A farmer must be able to clean the strainer under a drone's tank by hand, in gloves, several times a day. Please design the screw cap that closes its well.

Measure from the well's mouth, along its axis. The neck is 36 mm outside, with one thread of 6 mm pitch, 1.8 mm deep, running for nearly a turn, its lower edge between 9.5 and 3.8 mm below the mouth. On the mouth lies a flat rubber gasket, 35.6 mm outside and 1.5 mm thick; shut, it should be squeezed to 1.2. The strainer stands 1 mm proud of the mouth.

The pumps' bodies begin 26 mm either side of the axis, and flanges below leave room down to 13 mm under the mouth. Above the mouth it is free. The mouth faces the tail and 26° downward, and no valve parts the well from the tank.

The liquid stands about 0.45 m above it, and is pesticide or fertiliser. We make 20,000 drones a year, with one each.

The pressure is slight: 0.45 m of liquid is 0.045 bar. So the thread need not go all the way round, and four lugs of 8 mm do. That pays in the mould. A full thread would need a core that unscrews; each lug is instead formed through a window in the roof, and the mould simply opens and shuts. The windows begin at a radius of 18.3 mm, outside the neck's rim, on which the gasket seals, so they don't leak.

PP stands the chemicals and is cheap and tough. The skirt has a bore of 40.2 mm, which clears the thread's crests by 0.3 mm a side, and a wall of about 2.7 mm. At 46 mm across it stays 3 mm from the pumps. It is 14 mm deep and ends 12.8 mm below the mouth when shut.

The roof is 3 mm thick and flat, to press the gasket evenly. On it stands a bar 34 mm long and 7.5 mm high, which gloved fingers can turn.

If the cap is loosened while the tank is full, pesticide comes through the windows at the hand, at up to 3 m/s. So the roof warns of it in raised letters 4 mm high: EMPTY TANK on one side of the bar, FIRST on the other. They are 0.4 mm proud, and stay 2 mm from the bar and the windows. They only warn: whoever ignores them still gets wet.

When the cap is off, a gasket of 35.6 mm slips between the lugs, which stand 36.8 mm apart, and can drop from the mouth and be lost. The gasket's designer is therefore asked to make it 39.5 mm outside, with the same bore and thickness. Pressed in past the lugs, it is kept in the cap by them, and has 0.35 mm a side in the skirt's bore. It still seals on the neck's rim, which ends at a radius of 18 mm, inside the windows.

The part in FreeCAD (millimetres):

```python
"""Strainer cap. z = 0 is the roof's underside, 1.2 above the well's mouth when shut; z points out of the well."""

import math
import FreeCAD as App
import Part
from FreeCAD import Vector

THREAD_PITCH = 6
THREAD_DEPTH = 1.8
THREAD_START = 9.5
THREAD_TURN = -81
WELL_D = 36
WELL_SEAT = 1.2
# Each stroke of a letter joins two keys of a number pad, with 1 at the lower left
LETTER_STROKES = {"A": "17 79 39 46", "E": "17 79 46 13", "F": "17 79 46", "I": "28", "K": "17 49 43", "M": "17 75 95 39",
                  "N": "17 73 39", "P": "17 79 69 46", "R": "17 79 69 46 53", "S": "79 47 46 36 13", "T": "79 28", "Y": "75 95 25"}
Z = Vector(0, 0, 1)
ORIGIN = Vector(0, 0, 0)


def outline(x0, x1, y0, y1, z, r=0):
    """A rectangular wire at height z, with corners of radius r."""
    if not r:
        return Part.makePolygon([Vector(x0, y0, z), Vector(x1, y0, z), Vector(x1, y1, z), Vector(x0, y1, z), Vector(x0, y0, z)])
    centres = [(x0 + r, y0 + r, 180), (x1 - r, y0 + r, 270), (x1 - r, y1 - r, 0), (x0 + r, y1 - r, 90)]
    arcs = [Part.makeCircle(r, Vector(x, y, z), Z, start, start + 90) for x, y, start in centres]
    edges = []
    for arc, following in zip(arcs, arcs[1:] + arcs[:1]):
        edges += [arc, Part.makeLine(arc.Vertexes[-1].Point, following.Vertexes[0].Point)]
    return Part.Wire(edges)


def prism(x0, x1, y0, y1, z, height, draft, r=0):
    """An extrusion that narrows by its draft."""
    by = abs(height) * math.tan(math.radians(draft))
    end = outline(x0 + by, x1 - by, y0 + by, y1 - by, z + height, r - by if r else 0)
    return Part.makeLoft([outline(x0, x1, y0, y1, z, r), end], True, True)


def cap_lugs(d, gasket, width=8):
    """A cap's thread is four lugs, each formed through a window outside the neck's rim. They also keep the gasket, 39.5 outside, in the cap"""
    r, lugs, windows = d / 2 + 0.3, [], []
    for angle in range(-45, 270, 90):
        seat = THREAD_PITCH * (angle - THREAD_TURN - math.degrees(width / d)) / 360 - THREAD_START - gasket - 0.25
        lug = prism(r + 0.1, r + 2.8, -width / 2, width / 2, seat, -2.5, 2)
        window = prism(r, r + 2.2, -width / 2 - 0.1, width / 2 + 0.1, seat, 22, -0.6)
        lugs.append(lug.rotated(ORIGIN, Z, angle))
        windows.append(window.rotated(ORIGIN, Z, angle))
    return lugs, windows


def raised(text, y):
    """A row of letters, 4 high and 0.4 proud of the roof. The cutter that engraves them in the mould gives them their draft"""
    strokes = []
    for place, letter in enumerate(text):
        x = 3.6 * (place - (len(text) - 1) / 2)
        for keys in LETTER_STROKES.get(letter, "").split():
            a, b = [Vector(x + 1.1 * ((int(key) - 1) % 3 - 1), y + 1.65 * ((int(key) - 1) // 3 - 1), 2.5) for key in keys]
            line = b - a
            past = 0.1 if line.x and line.y else 0.7  # upright and level strokes fill the letter's corners
            length = line.Length + past
            stroke = Part.makeBox(length, 0.7, 0.9, Vector(-length / 2, -0.35, 0))
            stroke.Placement = App.Placement(a + line * 0.5, App.Rotation(Z, math.degrees(math.atan2(line.y, line.x))))
            strokes.append(stroke)
    return strokes


bore, (lugs, windows) = WELL_D / 2 + THREAD_DEPTH + 0.3, cap_lugs(WELL_D, WELL_SEAT)

# The roof and skirt, with a radius of 1 round the roof's edge
corner, rim = Vector(bore + 2.6, 0, 3), Vector(bore + 2.9, 0, -14)
back, on = (rim - corner).normalize(), Vector(-1, 0, 0)
half = back.getAngle(on) / 2
reach = 1 / math.tan(half)
start, end = corner + back * reach, corner + on * reach
middle = corner + (back + on).normalize() * (1 / math.sin(half) - 1)
sides = Part.makePolygon([end, Vector(0, 0, 3), ORIGIN, Vector(bore, 0, 0), Vector(bore + 0.15, 0, -14), rim, start])
profile = Part.Wire(sides.Edges + [Part.Arc(start, middle, end).toShape()])
cap = Part.Face(profile).revolve(ORIGIN, Z, 360)

grip = prism(-17, 17, -1.5, 1.5, 2.5, 8, 2, 1)
cap = cap.multiFuse([grip, *lugs] + raised("EMPTY TANK", 5.5) + raised("FIRST", -5.5))
cap = cap.cut(windows).removeSplitter()

result = cap
Part.show(result)
```
